Design the open battery holder of a small laser unit. Datum: midway between its two fixing screws on a steel plate; x runs along the cells.

- Two LR03 cells, up to 10.5 × 44.5 mm, side by side and opposed. They go in and out by hand and stay in when the unit is turned over.
- Screws: M2 countersunk, 4.5 mm heads, at x = ±16.
- Each cell sits between a contact 1.1 mm thick in all and a spring on a 0.3 mm tag; the spring works at 3.5 mm with the longest cell.
- Contacts are held by 1.6 mm split eyelets that grip 1.2 mm of wall; their curled ends, 0.9 mm high, may stand out 0.5 mm at most.
- One end has a series link, 0.3 mm thick. The other has two tags that must not touch.
- Two 1.3 mm leads leave at the tag end; a tug must not reach the solder.
- Countersunk pins, 6 mm across, at x = ±30.5, y = −9.8 limit the length.
- 3,000 a year.

Cells must snap in many times, so the holder is moulded in polypropylene, which bends without cracking. Four lips, each 15 mm long, reach 1.1 mm over the cells from side walls about 1 mm thick. Windows in the floor below the lips let the mould form them without side slides.

The inside length is the stack: 44.5 + 1.1 + 0.3 + 3.5 = 49.4 mm. With 1.8 mm end walls the holder is 53 mm long and fits the 55 mm between the countersinks. Recesses 0.6 mm deep outside leave 1.2 mm to grip, and the eyelets' curled ends stand out only 0.3 mm.

The bays are 10.6 mm wide with a low divider between them. A taller rib separates the two tags. At the other end the rib stops 1.2 mm short of the wall, and the link passes behind it.

Each lead is pushed up into a slot that narrows from 1.3 to about 1.0 mm, so the plastic takes a pull. Raised saddles on the floor carry the cells and sink the screw heads.

The model, in CadQuery:

```python
"""Holder."""

from math import acos, cos, degrees, radians, sin, tan
import cadquery as cq

HOLDER_SCREW_HEAD = 4.5
HOLDER_SCREW_HOLE = 2.4
HOLDER_L, HOLDER_W, HOLDER_H, HOLDER_R, END_WALL, SIDE_H = 53, 24.2, 12.8, 4.5, 1.8, 7.7
BAY_D, BAY_Y, BAY_Z = 10.6, 5.8, 7  # each bay takes an IEC LR03 cell, 10.5 x 44.5 at most
LIP_X, LIP_L, LIP_H, LIP_R, LIP_REACH = 15.5, 15, 10.8, 2.8, 1.1
RECESS_D, RECESS_DEPTH = 7, 0.6
BARRIER_H, BARRIER_L, BARRIER_LAND = 10.2, 4, 0.8  # a rib between the two contacts of each end
NOTCH_W, NOTCH_H, NOTCH_L = 6, 2.5, 3.8  # lets the leads out
TOOTH_AT, TOOTH_T, LINK_GAP = 1.1, 0.8, 1.2  # teeth in the notch pinch the leads; the link passes behind its rib
FLOOR, DIVIDER_L, DIVIDER_T, DIVIDER_H = 1.2, 22, 1.1, 8  # a cell snaps in between divider and lips
SADDLE_PITCH, SADDLE_L, SADDLE_W, SADDLE_H = 32, 7, 16, 1.8  # they carry the cells and take the screws
EYELET_HOLE = 1.7
DRAFT, HOLDER_DRAFT, SHUT_OFF, EDGE_R, ROOT_R = 1, 0.5, 3, 0.3, 0.5
HOLDER_LEAD_D = 1.3


def lean(height, angle=DRAFT):
    """How far a face at that angle moves sideways over that height."""
    return height * tan(radians(angle))


BAY_END = HOLDER_L / 2 - END_WALL
LIP_ANGLE = degrees(acos(1 - LIP_REACH / (BAY_D / 2)))  # how far the lips reach round a cell


def trapezoid(width, height, angle):
    """The corners of a trapezoid standing on the x axis, its sides leaning in at that angle."""
    top = width / 2 - lean(height, angle)
    return [(-width / 2, 0), (width / 2, 0), (top, height), (-top, height)]


def bay_side(angle):
    """The point of a bay's round side at that angle above the cell's middle."""
    return BAY_Y + BAY_D / 2 * cos(radians(angle)), BAY_Z + BAY_D / 2 * sin(radians(angle))


def lip_windows():
    """The room under the four lips, open through the floor so that the mould can form them."""
    wall = BAY_Y + BAY_D / 2
    tip = bay_side(LIP_ANGLE)
    sides = (
        cq.Workplane("XZ", origin=(LIP_X, HOLDER_W, 0))
        .polyline(trapezoid(LIP_L + 2 * lean(LIP_H, SHUT_OFF), LIP_H, SHUT_OFF))
        .close()
        .extrude(2 * HOLDER_W)
    )
    return (
        cq.Workplane("YZ", origin=(LIP_X - LIP_L, 0, 0))
        .moveTo(*tip)
        .lineTo(tip[0] - lean(tip[1], SHUT_OFF), 0)
        .lineTo(wall + lean(BAY_Z, HOLDER_DRAFT), 0)
        .lineTo(wall, BAY_Z)
        .threePointArc(bay_side(LIP_ANGLE / 2), tip)
        .close()
        .extrude(2 * LIP_L)
        .intersect(sides)
        .mirror("YZ", union=True)
        .mirror("XZ", union=True)
    )


def lead_notch():
    """Each lead is pressed up into a narrowing slot between the barrier's foot and a tooth."""
    tooth_l = NOTCH_W - TOOTH_T - 2 * HOLDER_LEAD_D
    # foot and teeth are drawn at the notch's roof, where they are widest
    spread = 2 * lean(NOTCH_H, SHUT_OFF)
    roof = cq.Plane(origin=(HOLDER_L / 2, 0, NOTCH_H), xDir=(1, 0, 0), normal=(0, 0, -1))
    foot = (
        cq.Workplane(roof)
        .center(TOOTH_T / 2 - TOOTH_AT - NOTCH_L / 2, 0)
        .rect(NOTCH_L + spread, TOOTH_T + spread)
        .extrude(NOTCH_H, taper=SHUT_OFF)
    )
    teeth = (
        cq.Workplane(roof)
        .center(-TOOTH_AT, 0)
        .rarray(1, NOTCH_W, 1, 2)
        .rect(TOOTH_T + spread, tooth_l + spread)
        .extrude(NOTCH_H, taper=SHUT_OFF)
    )
    return (
        cq.Workplane("XY", origin=(HOLDER_L / 2, 0, 0))
        .rect(2 * NOTCH_L, NOTCH_W)
        .extrude(NOTCH_H, taper=SHUT_OFF)
        .cut(foot)
        .cut(teeth)
    )


def contact_barrier(gap):
    """It stands that far from the end wall, or runs into it, and slopes down to the height of the cells' middle where a cell passes it."""
    return (
        cq.Workplane("XY", origin=(BAY_END - (BARRIER_L + gap) / 2, 0, FLOOR))
        .rect(BARRIER_L - gap, DIVIDER_T)
        .extrude(BARRIER_H - gap - FLOOR, taper=HOLDER_DRAFT)
        .faces(">Z")
        .edges("<X")
        .chamfer(BARRIER_L - gap - BARRIER_LAND)
    )


def eyelet_seats():
    """The two recesses and holes of one end wall."""
    seat = (HOLDER_L / 2 - RECESS_DEPTH, BAY_Y, BAY_Z)
    recess = cq.Solid.makeCone(
        (RECESS_D - RECESS_DEPTH) / 2, RECESS_D / 2, RECESS_DEPTH, cq.Vector(*seat), cq.Vector(1, 0, 0)
    )
    return (
        cq.Workplane("YZ", origin=seat)
        .circle(EYELET_HOLE / 2)
        .extrude(-END_WALL)
        .union(cq.Workplane(obj=recess))
        .mirror("XZ", union=True)
    )


curl = HOLDER_W / 2 - lean(BAY_Z, HOLDER_DRAFT) - BAY_Y
inside, seats = 2 * BAY_Y + BAY_D, eyelet_seats()

# trough, its sides curled over the cells
trough_l = 2 * BAY_END + END_WALL
floor_y = inside / 2 - lean(BAY_Z - FLOOR, HOLDER_DRAFT)
wall_top, lip_middle, lip_tip = [bay_side(a) for a in (-2 * HOLDER_DRAFT, LIP_ANGLE / 2, LIP_ANGLE)]
bays = (
    cq.Workplane("YZ", origin=(-HOLDER_L, 0, 0))
    .moveTo(-floor_y, FLOOR)
    .lineTo(floor_y, FLOOR)
    .lineTo(*wall_top)
    .threePointArc(lip_middle, lip_tip)
    .lineTo(lip_tip[0], 2 * HOLDER_H)
    .lineTo(-lip_tip[0], 2 * HOLDER_H)
    .lineTo(-lip_tip[0], lip_tip[1])
    .threePointArc((-lip_middle[0], lip_middle[1]), (-wall_top[0], wall_top[1]))
    .close()
    .extrude(2 * HOLDER_L)
    .edges("|X and <Z")
    .fillet(ROOT_R)
)
trough = (
    cq.Workplane("YZ", origin=(-trough_l / 2, 0, 0))
    .polyline(trapezoid(HOLDER_W, BAY_Z + curl, HOLDER_DRAFT))
    .close()
    .extrude(trough_l)
    .edges("|X and >Z")
    .fillet(curl)
    .edges("|X and <Z")
    .fillet(ROOT_R)
    .cut(bays)
)

# the sides stand only as four lips above the cells' middle
lips = (
    cq.Workplane("XZ", origin=(LIP_X, HOLDER_W, SIDE_H))
    .polyline(trapezoid(LIP_L, LIP_H - SIDE_H, SHUT_OFF))
    .close()
    .extrude(2 * HOLDER_W)
    .edges("|Y and >Z")
    .fillet(LIP_R)
    .mirror("YZ", union=True)
    .union(cq.Workplane("XY").box(HOLDER_L, 2 * HOLDER_W, SIDE_H, centered=(True, True, False)))
)

end_section = (
    cq.Workplane("XZ", origin=(0, HOLDER_W, 0))
    .polyline(
        [
            (BAY_END - lean(BAY_Z, HOLDER_DRAFT), 0),
            (HOLDER_L / 2, 0),
            (HOLDER_L / 2 - lean(HOLDER_H, HOLDER_DRAFT), HOLDER_H),
            (BAY_END + lean(HOLDER_H - BAY_Z, HOLDER_DRAFT), HOLDER_H),
        ]
    )
    .close()
    .extrude(2 * HOLDER_W)
)
ends = (
    cq.Workplane("YZ", origin=(BAY_END - END_WALL, 0, 0))
    .polyline(trapezoid(HOLDER_W, HOLDER_H, HOLDER_DRAFT))
    .close()
    .extrude(3 * END_WALL)
    .edges("|X and >Z")
    .fillet(HOLDER_R)
    .edges("|X and <Z")
    .fillet(ROOT_R)
    .intersect(end_section)
    .faces(">X")
    .edges()
    .fillet(EDGE_R)
    .mirror("YZ", union=True)
)

# divider and saddles on the floor
divider = (
    cq.Workplane("XY", origin=(0, 0, FLOOR))
    .rect(DIVIDER_L, DIVIDER_T)
    .extrude(DIVIDER_H - FLOOR, taper=HOLDER_DRAFT)
)
saddles = (
    cq.Workplane("XY", origin=(0, 0, FLOOR))
    .rarray(SADDLE_PITCH, 1, 2, 1)
    .rect(SADDLE_L, SADDLE_W)
    .extrude(SADDLE_H - FLOOR, taper=45)
)
# the divider's foot and the feet of the end walls
feet = cq.selectors.BoxSelector(
    (-HOLDER_L / 2, -DIVIDER_T, FLOOR - 0.1), (HOLDER_L / 2, DIVIDER_T, FLOOR + 0.1)
)
holder = (
    trough.intersect(lips)
    .union(ends)
    .union(divider)
    .edges(feet)
    .fillet(EDGE_R)
    .union(saddles)
    .copyWorkplane(cq.Workplane("XY", origin=(0, 0, SADDLE_H)))
    .rarray(SADDLE_PITCH, 1, 2, 1)
    .cskHole(HOLDER_SCREW_HOLE, HOLDER_SCREW_HEAD, 90)
    .union(contact_barrier(-EDGE_R))
    .union(contact_barrier(LINK_GAP).rotate((0, 0, 0), (0, 0, 1), 180))
    .cut(lip_windows())
    .cut(lead_notch())
    .cut(seats)
    .cut(seats.rotate((0, 0, 0), (0, 0, 1), 180))
)

result = holder
```
